- Front of a hand gauge's electronics box; carries display, buttons and board as one lift-off unit.
- Datum: box's upper left corner; x right, y down, z outward from its seat.
- Box 43.5 x 36.8 mm, lower right corner cut from (7.0, 36.8) to (43.5, 23.5).
- M1.6 screws into the box: (3.3, 2.5), (40.7, 2.5), (3.3, 34.1), (40.7, 21.3).
- Glass 29 x 12 x 2 mm at (22.0, 9.5), behind a 0.8 mm pane; its lower 1.8 mm is a contact ledge, to be hidden.
- Board front at z -2.4, with a 0.6 mm rubber mat on it. Tapping screws 1.7 mm: (4.9, 7.1), (38.7, 7.1), (4.9, 27.8), (38.7, 17.0), (27.5, 17.6).
- A rubber strip pushes ledge and board apart; they must stay 2.9 mm apart. The ledge lies 0.9 mm behind the glass's front.
- Buttons 5.7 x 3.6 mm, flanges 7.7 x 4.8 mm behind: (11.3, 21.0), (22.0, 21.0), (32.7, 21.0), (11.3, 28.1).
- Legend film 0.25 mm thick round the buttons, let in flush: (5.8, 17.4) to (37.7, 33.5), lower right corner cut from (11.5, 33.5) to (37.7, 24.0).
- 4,000 a year.

This part sets the stack between display and board, so the heights come first. The pane rests against a face at z 2.2. Five posts end at z -2.4, which leaves the contact strip its 2.9 mm. The fifth post stands close to the strip and keeps cover and board from bowing there.

Injection-moulded ABS gives all of this in one piece at 4,000 a year. The main wall is 1.3 mm, with 1° of draft on outside and posts. The posts are 3.4 mm across, with 1.36 mm pilot holes for the tapping screws.

A 29.3 x 12.3 mm pocket locates pane and glass. The 26.6 x 8.8 mm opening ends above the contact ledge and hides it. Button openings leave 0.15 mm a side and are smaller than the flanges, which keeps the buttons in.

Two small ribs between the upper buttons press the mat down by 0.1 mm. Counterbores sink the cover screws' heads.

CAD program (FreeCAD, mm):

```python
"""Cover. The brief's datum lies at x 28.5, y -9.2, z 8 here, and y points up."""

from math import degrees, radians, tan

import FreeCAD as App
import Part
from FreeCAD import Vector

AXIS_Z = 46
SLANT = 20
SEAT_Z = 8
COVER_SCREWS, LUG_R = [(31.8, -11.7), (69.2, -11.7), (31.8, -43.3), (69.2, -30.5)], 2.3
BOARD_T = 1
COVER, COVER_WALL, DRAFT = (29.5, 71.5, -9.5, -45.6, 35.3), 1.3, 1
KEYPAD_Z, BAND_Z, BAR_Z, STEP_Y = 10.5, 11.5, 12, -26
VIEW_AT, VIEW = (50.5, -18.1), (26.6, 8.8)
RIB, RIB_PITCH, RIB_SPAN, RIBS = (5.3, 0.9), 1.6, 34.5, 5
HEAD_Z = (10.1, 10.1, 9.3, 9.3)
KEY_PITCH = (10.7, 7.1)
KEYS = [(VIEW_AT[0] + i * KEY_PITCH[0], -30.2 - j * KEY_PITCH[1]) for i, j in ((-1, 0), (0, 0), (1, 0), (-1, 1))]
BUTTON = (5.7, 3.6)
LEGEND = (34.3, 66.2, -26.6, -42.7, 40)
FILM_T = 0.25
CEILING_Z, PANE_Z = KEYPAD_Z - COVER_WALL, BAND_Z - COVER_WALL
LCD_AT = (50.5, -18.7)
LCD = (29, 12)
BOARD_Z = 4.6
BOARD_SCREWS, POST_D, BOARD_SCREW = [(33.4, -16.3), (67.2, -16.3), (33.4, -37), (67.2, -26.2)], 3.4, (1.7, 8)
MIDDLE_POST = (56, -26.8)
POSTS = [*BOARD_SCREWS, MIDDLE_POST]
PILOT_L = 4.1
MAT_T = 0.6
MAT_Z = BOARD_Z + BOARD_T
UP = Vector(0, 0, 1)


def trapezoid(left, right, top, bottom, knee, inset, z):
    """The display module's outline, moved in by inset: a rectangle with its lower right corner cut on the slant."""
    left, right, top, bottom = left + inset, right - inset, top - inset, bottom + inset
    knee -= inset * tan(radians(SLANT / 2))
    points = [(left, top), (left, bottom), (knee, bottom), (right, bottom + (right - knee) * tan(radians(SLANT))), (right, top)]
    return [Vector(x, y, z) for x, y in points]


def prism(points, height):
    """An upright prism on a polygon."""
    return Part.Face(Part.makePolygon(points + points[:1])).extrude(UP * height)


def rounded(centres, bottom_r, top_r, height):
    """A prism with round corners about the centres, given counterclockwise; its walls lean from bottom_r to top_r."""
    pieces = [prism(centres, height)] if len(centres) > 2 else []
    for i, start in enumerate(centres):
        end = centres[(i + 1) % len(centres)]
        along = end - start
        turn = along.getAngle(centres[(i + 2) % len(centres)] - end)
        out = along.cross(UP).normalize()
        top = start + UP * height
        section = Part.Face(Part.makePolygon([start, top, top + out * top_r, start + out * bottom_r, start]))
        pieces.append(section.extrude(along))
        pieces.append(section.translated(along).revolve(end, UP, degrees(turn)))
    return pieces[0].multiFuse(pieces[1:]).removeSplitter()


def block(at, size, bottom, top):
    """A box centred on a point in plan, between two heights."""
    corner = Vector(at[0] - size[0] / 2, at[1] - size[1] / 2, bottom)
    return Part.makeBox(size[0], size[1], top - bottom, corner)


right = COVER[1]
height = BAR_Z - SEAT_Z
cover = rounded(trapezoid(*COVER, 1.2, SEAT_Z), 1.2, 1.2 - height * tan(radians(DRAFT)), height)
step = Part.Face(
    Part.makePolygon(
        [
            Vector(0, STEP_Y - 0.3, KEYPAD_Z),
            Vector(0, STEP_Y, BAR_Z),
            Vector(0, -AXIS_Z, BAR_Z),
            Vector(0, -AXIS_Z, KEYPAD_Z),
            Vector(0, STEP_Y - 0.3, KEYPAD_Z),
        ]
    )
).extrude(Vector(right, 0, 0))
band = Part.makeBox(right, VIEW[1], 2 * (BAR_Z - BAND_Z), Vector(0, VIEW_AT[1] - VIEW[1] / 2, BAND_Z))
cover = cover.cut(step).cut(band)

height = BAR_Z - BAND_Z
reach = (RIB[0] - RIB[1]) / 2
rib = rounded(
    [Vector(-reach, 0, 0), Vector(reach, 0, 0)], RIB[1] / 2, RIB[1] / 2 - height * tan(radians(10)), height
)
ribs = [
    rib.translated(Vector(VIEW_AT[0] + i * RIB_SPAN, VIEW_AT[1] + (j - (RIBS - 1) / 2) * RIB_PITCH, BAND_Z))
    for i in (-0.5, 0.5)
    for j in range(RIBS)
]
cover = cover.multiFuse(ribs)
cover = cover.cut(rounded(trapezoid(*LEGEND, 0.8, KEYPAD_Z - FILM_T), 0.8 + 0.15, 0.8 + 0.15, FILM_T))

# inside
room = prism(trapezoid(*COVER, COVER_WALL, SEAT_Z), CEILING_Z - SEAT_Z)
for x, y in COVER_SCREWS:
    room = room.cut(Part.makeCylinder(LUG_R + 0.2, CEILING_Z - SEAT_Z, Vector(x, y, SEAT_Z)))
room = room.cut(block((LCD_AT[0], LCD_AT[1] + 1), (LCD[0] + 2.4, LCD[1] + 4.4), SEAT_Z, CEILING_Z))
cover = cover.cut(room)
cover = cover.cut(block(LCD_AT, (LCD[0] + 0.3, LCD[1] + 0.3), SEAT_Z, PANE_Z))

height = CEILING_Z - MAT_Z
tip_r = POST_D / 2 - height * tan(radians(DRAFT))
cover = cover.multiFuse([Part.makeCone(tip_r, POST_D / 2, height, Vector(x, y, MAT_Z)) for x, y in POSTS])

stop_z = MAT_Z + MAT_T - 0.1
height = CEILING_Z - stop_z
reach = (3.2 - 1.1) / 2
stop = rounded(
    [Vector(0, -reach, 0), Vector(0, reach, 0)], 1.1 / 2 - height * tan(radians(DRAFT)), 1.1 / 2, height
)
stops = [stop.translated(Vector(KEYS[1][0] + i * KEY_PITCH[0], KEYS[1][1] - 1.1, stop_z)) for i in (-0.5, 0.5)]
cover = cover.multiFuse(stops)

for x, y in POSTS:
    cover = cover.cut(Part.makeCylinder(0.4 * BOARD_SCREW[0], PILOT_L, Vector(x, y, MAT_Z)))
cover = cover.cut(block(VIEW_AT, VIEW, CEILING_Z, BAR_Z))
for key in KEYS:
    button = block(key, (BUTTON[0] + 0.3, BUTTON[1] + 0.3), CEILING_Z, BAR_Z)
    upright = [e for e in button.Edges if abs(e.tangentAt(e.FirstParameter).z) > 0.9]
    cover = cover.cut(button.makeFillet(0.6, upright))
for (x, y), z in zip(COVER_SCREWS, HEAD_Z):
    cover = cover.cut(Part.makeCylinder(0.9, BAR_Z - SEAT_Z, Vector(x, y, SEAT_Z)))
    cover = cover.cut(Part.makeCylinder(1.6, BAR_Z - z, Vector(x, y, z)))

result = cover.removeSplitter()
Part.show(result)
```
